A belt wheel on a stair climber runs on a fixed axle that can be shifted to tension the belt and then clamped.

Distances run outward from the inner plate's face:

- Two ball bearings, 15 × 32 × 9 mm, at 7 to 16 mm and 50 to 59 mm. Their inner rings must be held apart and kept on.
- Fork legs with 15.2 mm slots push the axle up, at 1.5 to 4.5 mm and 61.5 to 64.5 mm.
- The outer plate, 65 to 68 mm, has an upright slot 15.4 mm wide for the axle's end. Nothing may stand out past 68 mm.
- A nut for M6 sits in a slot of the inner plate and slides with the axle. The clamping screw is M6 × 70, with a head 10 mm wide and 6 mm high.
- Belt load 1.4 kN, across the axle. Travel 16 mm.
- Water, road salt, and years between adjustments.
- 600 a year.

The axle has to slide again after years in salt and wet, so it is stainless. Grade 303 turns easily, but its sulphur lets road salt pit it, and a pitted, rusty axle can stick in its slots. The axle is therefore turned from 316, whose molybdenum resists salt far better, at the price of dearer bar and slower turning. It is 67.5 mm long and ends 0.5 mm inside the outer plate's face.

A 19 mm middle, 34 mm long, spaces the two bearings. Both ends are 15 mm for bearings, fork and slot. Grooves 14.3 mm across and 1.1 mm wide take a circlip outside each bearing.

A 6.6 mm bore runs right through, so one M6 screw pulls the inner end hard against the inner plate. An 11 mm counterbore, 6 mm deep, hides the screw's head. It still leaves a 2 mm wall where the outer fork leg pushes.

Each fork leg carries 700 N, about 8.5 mm from the bearing's middle. That bends the hollow 15 mm section by 6 N m, or 19 MPa. The sizes follow from the bearings, not from strength.

CAD program (CadQuery, mm):

```python
"""Idler axle, of stainless steel 316. z runs outward from midway between the bearings, 33 mm from the inner plate's face."""

import cadquery as cq

CLEAR = {3: 3.4, 4: 4.5, 5: 5.5, 6: 6.6, 8: 9, 10: 11}  # ISO 273 clearance holes
LEAD_IN = 0.5
BELT_Y = 93
PLATE_Y = 55
PLATE_T = 5
PLATE_OUT = PLATE_Y + PLATE_T
SMALL_BEARING = (15, 32, 9, 20.4)
DRUM_WIDE = 55
DRUM_SEAT = 10.5
AXLE_MID = 19
AXLE_END = 127.5
AXLE_CBORE = 6
CLIP_D = 14.3
CLIP_GROOVE = 1.1

DRUM_FLOOR = DRUM_WIDE / 2 - DRUM_SEAT
CLIP_Z, AXLE_ENDS = DRUM_FLOOR + SMALL_BEARING[2], (PLATE_OUT - BELT_Y, AXLE_END - BELT_Y)


def axle_half(end, way):
    d = SMALL_BEARING[0]
    return [
        (AXLE_MID, way * DRUM_FLOOR),
        (d, way * DRUM_FLOOR),
        (d, way * CLIP_Z),
        (CLIP_D, way * CLIP_Z),
        (CLIP_D, way * (CLIP_Z + CLIP_GROOVE)),
        (d, way * (CLIP_Z + CLIP_GROOVE)),
        (d, end - way * LEAD_IN),
        (d - 1, end),
    ]


AXLE_PROFILE = axle_half(AXLE_ENDS[0], -1)[::-1] + axle_half(AXLE_ENDS[1], 1) + [
    (CLEAR[10], AXLE_ENDS[1]),
    (CLEAR[10], AXLE_ENDS[1] - AXLE_CBORE),
    (CLEAR[6], AXLE_ENDS[1] - AXLE_CBORE),
    (CLEAR[6], AXLE_ENDS[0]),
]

result = (
    cq.Workplane("XZ")
    .polyline([(d / 2, z) for d, z in AXLE_PROFILE])
    .close()
    .revolve(360, (0, 0, 0), (0, 1, 0))
)
```
